- A robot's forearm, from roll joint to wrist fork. Datum: wrist axis at mid-width; x runs back toward the elbow, y across.
- The wrist, 81 mm wide, bends ±115° in the fork; its rear corner sweeps a 77 mm radius.
- At y −48: reducer body 62 mm, twelve M3 on 73. At y +48: sleeve spigot 62 mm, six M3 on 73.
- Wrist motor, 40 mm square and 95 long, lies across at x 141, fitted from −y with its belt outside y −48.
- Rear: 62 mm spigot of the roll neck at x 235; eight M4 on 46, heads at x 223.5, tightened from the front.
- Four cables enter through the neck and cross to +y; two of them go on into the wrist. Covers close both sides at y ±58.
- 6 kg, 217 mm ahead of the wrist axis; peak torque 56 N m in roll, 43 in bend.
- Hosed down; 300 needed yearly.

With the payload 452 mm ahead of the neck, 6 kg makes 27 N m there, so room for the motor and cables sets the size more than strength does. I cast it in A356 in sand: a hollow box 116 mm wide and 93 high, taller toward the neck, with walls of about 5.5 mm above and below. The hollow keeps its height, so at mid-width these walls thicken to 16 mm by the neck.

Both sides are open pockets, floored at y ±48. The reducer and sleeve sit there, and belt and cables each get a side of their own. One window admits the motor, another passes the cables.

Inside the fork a round pad on each tine is faced to y ±42. The wrist then runs 1.5 mm clear between machined faces, not rough drafted ones. The crotch is at x 95, 18 mm beyond the wrist's sweep.

The neck screws need a straight key from the front. Their heads span 53 mm, so a 54 mm hole is bored through the crotch, with a lead-in for a rubber plug.

CAD program (CadQuery, mm):

```python
"""Forearm."""

import math
import cadquery as cq

DRAFT = 1
STOCK = 2
LEAD_IN = 0.5
SMALL_DOWEL = (3, 10)
ZERO_MARK = (3, 2)  # two holes, one on each link, stand in line at an axis' zero and take the pins of the setting gauge
PITCH = {3: 0.5, 4: 0.7, 5: 0.8, 6: 1, 8: 1.25}
CLEAR = {3: 3.4, 4: 4.5, 5: 5.5, 6: 6.6, 8: 9}
COLLAR_R = 49
FORE_END = 235
FORE_SEAT = 223.5
NECK_PILOT = 62
NECK_BORE = 34
FORE_HALF, FORE_FLOOR, TINE_IN, TINE_EDGE, FORE_CROTCH, CROTCH_FLAT = 58, 48, 42, 3, 95, 30
TINE_CAST, TINE_PAD_R = 43, 51.5  # inside each tine a pad is faced, so that the wrist runs between machined faces
FORE_SIDE = (55, 46.5, 207, 5, 30)
FORE_POCKET = (41.5, 35, 192, 10, 30)
CROWN = ((160, 46), (220, 57))  # the top rises toward the neck
ACCESS_D = 54
FORE_FACED = 56
J4_OUT_PCD, J4_OUT_SCREW = 46, 4
J5_GEAR_BODY, J5_GEAR_PCD, J5_GEAR_SCREW = 62, 73, 3
J5_BELT_CENTRES = 3 * (118 - 24) / 2  # pitch 3, 118 teeth, two pulleys of 24


def polar(r, angle):
    return r * math.cos(math.radians(angle)), r * math.sin(math.radians(angle))


def ring(pcd, count, start=0):
    return [polar(pcd / 2, start + 360 * k / count) for k in range(count)]


def both(*spots):
    return [(x, side * y) for x, y in spots for side in ((1, -1) if y else (1,))]


def side(y, out=None):
    """A face across a pitch axis; it looks away from the middle of the arm unless out says otherwise."""
    return cq.Plane((0, y, 0), (1, 0, 0), (0, out or math.copysign(1, y), 0))


def end(x, out=-1):
    """A face across a roll axis; its own x points down."""
    return cq.Plane((x, 0, 0), (0, 0, -1), (out, 0, 0))


def turned(points, at):
    """The body of revolution of (radius, height) corners about the plane's normal."""
    body = cq.Workplane("XZ").polyline(points).close().revolve(360, (0, 0), (0, 1))
    return cq.Workplane(obj=body.val().moved(cq.Location(at)))


def keyhole(at, r, half, length, end_r, blend):
    """A round head on the origin that blends into a strip along +x."""
    x = math.sqrt((r + blend) ** 2 - (half + blend) ** 2)
    head_x, head_y = r * x / (r + blend), r * (half + blend) / (r + blend)
    return (
        cq.Workplane(at)
        .moveTo(x, -half)
        .lineTo(length - end_r, -half)
        .tangentArcPoint((length, end_r - half), relative=False)
        .lineTo(length, half - end_r)
        .tangentArcPoint((length - end_r, half), relative=False)
        .lineTo(x, half)
        .tangentArcPoint((head_x, head_y), relative=False)
        .threePointArc((-r, 0), (head_x, -head_y))
        .tangentArcPoint((x, -half), relative=False)
        .close()
    )


def crotch(wall, back):
    """The forearm behind its fork, seen along J5."""
    x, z = FORE_CROTCH + wall, CROTCH_FLAT - 0.4 * wall
    points = [(x, -z), (x + 40, -z - 40), (back, -z - 40), (back, z + 40), (x + 40, z + 40), (x, z)]
    return cq.Workplane("XZ").polyline(points).close().extrude(60, both=True)


def fit(at, d, depth):
    """A bore with a lead-in."""
    rise = 2 * STOCK
    return turned([(0, rise), (d / 2 + LEAD_IN, rise), (d / 2 + LEAD_IN, 0), (d / 2, -LEAD_IN), (d / 2, -depth), (0, -depth)], at)


def holes(at, spots, d, depth):
    return cq.Workplane(at).pushPoints(spots).circle(d / 2).extrude(-depth)


def blind_taps(at, spots, d, depth):
    """Tapped holes that end in the drill's point."""
    drill = round(d - PITCH[d] + 0.01, 1)
    drilled = depth + 3 * PITCH[d]
    points = [(0, 0), (d / 2, 0), (d / 2, -depth), (drill / 2, -depth), (drill / 2, -drilled), (0, -drilled - 0.3 * drill)]
    tool = turned(points, cq.Plane.named("XY")).val()
    return cq.Workplane(at).pushPoints(spots).eachpoint(lambda loc: tool.moved(loc), True)


def tine_edge(e):
    """The outer edges of the fork's gap."""
    c = e.positionAt(0.5)
    inner = abs(c.y) < TINE_CAST + 2 and c.x < FORE_CROTCH + 20 and abs(c.z) > 3
    return inner and (c.x < 0 or abs(c.z) > FORE_SIDE[1] - 0.01)


ROLL = cq.Plane.named("YZ")
FORE_COVER_SPOTS = both((-47, 0), (101, 40.5), (200, 40.5))
J5_PLATE_SPOTS = both((J5_BELT_CENTRES - 24, 27.5), (J5_BELT_CENTRES + 37, 27.5))

# the fork's gap widens upward and downward from the middle
flare = TINE_CAST + 65 * math.tan(math.radians(DRAFT))
gap = (
    cq.Workplane("YZ", origin=(-70, 0, 0))
    .polyline([(-flare, -65), (flare, -65), (TINE_CAST, 0), (flare, 65), (-flare, 65), (-TINE_CAST, 0)])
    .close()
    .extrude(210)
    .cut(crotch(0, 200))
)

# outside
forearm = (
    keyhole("XZ", *FORE_SIDE[:2], FORE_END + 20, *FORE_SIDE[3:])
    .extrude(FORE_HALF, both=True)
    .union(turned([(0, CROWN[0][0]), CROWN[0][::-1], CROWN[1][::-1], (CROWN[1][1], FORE_END + 10), (0, FORE_END + 10)], ROLL))
    .intersect(turned([(0, -70), (90, -70), (90, FORE_SIDE[2] - 10), (COLLAR_R, FORE_END - 7), (COLLAR_R, FORE_END), (0, FORE_END)], ROLL))
    .cut(gap)
)
forearm = forearm.edges().filter(tine_edge).fillet(TINE_EDGE)
for y in (-1, 1):
    forearm = forearm.union(turned([(0, -4), (TINE_PAD_R, -4), (TINE_PAD_R, -1), (TINE_PAD_R - 0.2, 0), (0, 0)], side(y * TINE_IN, out=-y)))

# the room inside and its openings
room = (
    cq.Workplane("YZ", origin=(FORE_CROTCH, 0, 0))
    .rect(2 * (FORE_FLOOR - 7), 2 * (FORE_SIDE[1] - 5.5))
    .extrude(FORE_SEAT - STOCK - FORE_CROTCH)
    .edges("|X")
    .fillet(6)
    .intersect(crotch(5.5, 300))
    .intersect(turned([(0, 0), (80, 0), (80, FORE_SIDE[2] - 11), (44, FORE_SEAT - STOCK + 0.5), (0, FORE_SEAT - STOCK + 0.5)], ROLL))
)
motor_opening = cq.Workplane(side(-30)).center(J5_BELT_CENTRES + 3.5, 0).rect(53, 44).extrude(24).edges("|Y").fillet(4)
far_opening = cq.Workplane(side(30)).center(147, 0).rect(80, 60).extrude(24).edges("|Y").fillet(10)
forearm = forearm.cut(room).cut(motor_opening).cut(far_opening)

# pockets, seats of J5 and cover taps
for y in (-1, 1):
    forearm = (
        forearm.cut(keyhole(side(y * FORE_FLOOR), *FORE_POCKET).extrude(20))
        .cut(fit(side(y * FORE_FLOOR), J5_GEAR_BODY, FORE_FLOOR - TINE_IN + STOCK))
        .cut(blind_taps(side(y * FORE_HALF), FORE_COVER_SPOTS, 4, 9))
    )

# neck and access bore
neck = end(FORE_END - 3, out=1)
neck_depth = FORE_END - 3 - FORE_SEAT
forearm = (
    forearm.cut(fit(end(FORE_END, out=1), NECK_PILOT, 3))
    .cut(holes(end(FORE_END, out=1), [(0, 0)], NECK_BORE, FORE_END - FORE_SEAT + STOCK))
    .cut(fit(end(FORE_CROTCH), ACCESS_D, 7))
    .cut(cq.Workplane(end(FORE_SEAT)).circle(FORE_FACED / 2).extrude(2 * STOCK))
    .cut(holes(neck, ring(J4_OUT_PCD, 8, 22.5), CLEAR[J4_OUT_SCREW], neck_depth))
    .cut(holes(neck, [(J4_OUT_PCD / 2, 0)], SMALL_DOWEL[0], neck_depth))
)

# taps of J5's reducer, motor plate and sleeve, and of the clip
forearm = (
    forearm.cut(holes(side(-FORE_FLOOR), ring(J5_GEAR_PCD, 12, 15), J5_GEAR_SCREW, FORE_FLOOR - TINE_IN))
    .cut(holes(side(-FORE_FLOOR), J5_PLATE_SPOTS, 4, 7))
    .cut(holes(side(FORE_FLOOR), ring(J5_GEAR_PCD, 6, 30), 3, FORE_FLOOR - TINE_IN))
    .cut(blind_taps(side(FORE_FLOOR), [(100, 10)], 4, 5))
)

# zero mark
mark_r, mark_depth = ZERO_MARK[0] / 2, ZERO_MARK[1] + LEAD_IN
mark_at = cq.Plane((0, TINE_IN + 7, -FORE_SIDE[0] - LEAD_IN), (1, 0, 0), (0, 0, -1))
forearm = forearm.cut(turned([(0, 0), (mark_r, 0), (mark_r, -mark_depth), (0, -mark_depth - 0.3 * ZERO_MARK[0])], mark_at))

result = forearm
```
